A cast-iron sewing head of about 105 kg stands on a welded steel frame at four feet. Each foot has a machined round face 32 mm across. It stands nominally 4 mm above the flat top of a frame tube, which is 50 mm wide. An M10 bolt comes up through the tube's wall into the middle of the foot, with a preload of about 25 kN.

We need the piece that fills this gap. The head's top plate has to end up flush with the surrounding table, and welded frames vary, so fitters must be able to correct the height at each foot with thin shims. The piece must not creep or settle under vibration. Needed: 1,200 a year, four to a machine.

The bolt's preload decides this piece, since the head's weight is only about 260 N a foot. Rubber or plastic would settle and let the bolt go slack, so the packer is S235 steel.

It is a flat ring, 3 mm thick, and 1 mm of steel shims fills the rest of the nominal gap. A 4 mm ring would fill it all: shims could then only raise the head, and where a frame leaves less than 4 mm the foot would stay too high by the difference. With the 3 mm ring, fitters can add shims to raise a foot, or take them out to lower it by up to 1 mm. The 11 mm hole clears the M10 bolt. The 36 mm outside reaches 2 mm past the foot all round and stays within the 50 mm tube. The foot bears on about 720 mm², so 25 kN gives 35 MPa, well below the yield of S235.

I cut the rings by laser from 3 mm plate and have them zinc plated, because paint between clamped faces would creep. The frame is painted too, so the tube's top must be masked under each ring. Both faces are flat, so shims can lie above or below.

The part in build123d (millimetres):

```python
"""Bed pad."""

from functools import cache
from build123d import *

DOWN = (0, 0, -1)
ADD, CUT = Mode.ADD, Mode.SUBTRACT
BASE = (Align.CENTER, Align.CENTER, Align.MIN)


def toward(at, way):
    return Plane(origin=at, z_dir=way).location


PAD_T = 3  # the other 1 of the nominal gap is left for shims


def rod(d, at, way, length, mode=ADD):
    with Locations(toward(at, way)):
        Cylinder(d / 2, length, align=BASE, mode=mode)


def bore(d, at, way, length):
    rod(d, at, way, length, CUT)


def pipe(d, wall, at, way, length):
    rod(d, at, way, length)
    bore(d - 2 * wall, at, way, length)


@cache
def make_bed_pad():  # a steel packer, shimmed so that the needle plate lies flush with the table
    with BuildPart() as part:
        pipe(36, 12.5, (0, 0, 0), DOWN, PAD_T)
    return part.part


result = make_bed_pad()
```
